- Guides the inner end of a telescoping tube inside a square boom, and stops it from twisting.
- Datum: the tube's inner end, on its axis; x toward the boom's nose.
- Tube: 38 mm outside. A screw nut sits inside it, cross-threaded M5 from above and below at x = 22.
- Boom: 52 mm square inside.
- Two slide pads run on the boom's walls. Each is 40 mm long, has a channel 44 mm high and 5.5 mm deep, and a 12 mm peg in its middle. They must sit with their middles at x = −96.
- With the tube home, a fixed block 34 mm wide, bolted to the boom's floor, spans x = −30 to −8. Screw heads reach x = −2. A motor 32.4 mm square lies behind it.
- Load: up to 770 N up or down at each pad.
- 200 a year.

The pads have to sit behind a block that is bolted to the boom's floor, so the piston becomes a fork whose tails pass either side of it. The fork is open above and below. It is 36 mm wide inside, 1 mm clear of the block on each side.

The tails are 5.5 mm thick and 44 mm high to fill the pads' channels. Standing on edge they are stiff in the loaded direction: 770 N × 102 mm / 1,775 mm³ = 44 MPa, low for 6061-T6. The fork's floor is at x = 6, clear of the screw heads when the tube is home.

Ahead of that the body is bored 38.1 mm for the tube, and two M5 screws pass through body and tube into the nut. Body height stays at 44 mm, which leaves 3 mm over the bore.

It is milled from bar. The slot's 8.5 mm corners suit a 16 mm cutter and ease the tails' roots.

The model, in FreeCAD:

```python
"""Piston. Its tails carry the slide pads, whose middles lie 96 behind the tube's inner end."""

import FreeCAD as App
import Part
from FreeCAD import Vector

TUBE_D = 38
PISTON_L, PISTON_W, PISTON_H, TAIL_L, TAIL_T, SLIDE_PAD_L, PEG_D = 44, 47, 44, 116, 5.5, 40, 12  # the piston's tails pass the fixed block
CLEAR = {2: 2.4, 2.5: 2.9, 3: 3.4, 4: 4.5, 5: 5.5, 6: 6.6, 8: 9}  # ISO 273
LEAD_IN = 0.4
X = Vector(1, 0, 0)
Y = Vector(0, 1, 0)
Z = Vector(0, 0, 1)


def block(start, end, half, r):
    """A block from start to end along x, half to each side in y, as high as the piston, its upright edges rounded."""
    box = Part.makeBox(end - start, 2 * half, PISTON_H, Vector(start, -half, -PISTON_H / 2))
    upright = [e for e in box.Edges if e.BoundBox.ZLength > PISTON_H / 2]
    return box.makeFillet(r, upright)


def reamed(end, d, depth):
    """A cutter on the x axis that enters at end towards -x, with a 90 degree lead-in."""
    profile = Part.makePolygon([
        Vector(end, 0, 0),
        Vector(end, d / 2 + LEAD_IN, 0),
        Vector(end - LEAD_IN, d / 2, 0),
        Vector(end - depth, d / 2, 0),
        Vector(end - depth, 0, 0),
        Vector(end, 0, 0),
    ])
    return Part.Face(profile).revolve(Vector(0, 0, 0), X, 360)


inside = PISTON_W / 2 - TAIL_T
piston = block(-TAIL_L, PISTON_L, PISTON_W / 2, 1)
piston = piston.cut(block(-TAIL_L - 10, 6, inside, 8.5))
piston = piston.cut(reamed(PISTON_L, TUBE_D + 0.1, PISTON_L))
for hand in (-1, 1):
    piston = piston.cut(Part.makeCylinder(CLEAR[5] / 2, 4, Vector(PISTON_L / 2, 0, hand * PISTON_H / 2), Z * -hand))
    piston = piston.cut(Part.makeCylinder(PEG_D / 2, TAIL_T, Vector(SLIDE_PAD_L / 2 - TAIL_L, hand * PISTON_W / 2, 0), Y * -hand))

result = piston.removeSplitter()
Part.show(result)
```
